A suction fan's housing stands on the floor of a window cleaning robot, and air must not leak back between the two. Design the seal.

All radii are from the fan's axis, in mm.

- The housing's flat flange reaches radius 43. Screw recesses in its underside come out to radius 34.9.
- The floor is flat. Its air holes end at radius 33.2, and a rib's root begins at 43.5.
- Three screws at radius 47.5 pull the housing down on fixed stops, which leave a gap of 1.3 between flange and floor.

The pressure difference is up to 2.6 kPa. The air is damp, and the fan turns at 25,000 rpm. The seal is put on the floor before the fan goes in and must stay there by itself. 60,000 a year.

The stops fix the gap at 1.3 mm, and moulded faces are never quite flat, so the seal has to be soft and thicker than the gap. Foam 2 mm thick is squeezed by 0.7 mm, about a third. That takes up some warp without lifting the housing off its stops. The foam must be soft and closed-cell: open cells would let air through and soak up the damp.

The ring is 70 mm inside and 86 mm outside. The inner edge just clears the screw recesses, where nothing would press on the foam. The outer edge ends with the flange, short of the rib. That leaves a sealing band 8 mm wide, ample for 2.6 kPa.

An adhesive face holds it on the floor while the fan is lowered. Two concentric steel rules cut it from sheet.

The part in FreeCAD (millimetres):

```python
"""Fan gasket."""

import FreeCAD as App
import Part
from FreeCAD import Vector

FAN_R = 43
FAN_GASKET = 2
GASKET_R = 35

gasket = Part.makeCylinder(FAN_R, FAN_GASKET)
gasket = gasket.cut(Part.makeCylinder(GASKET_R, FAN_GASKET))

result = gasket
Part.show(result)
```
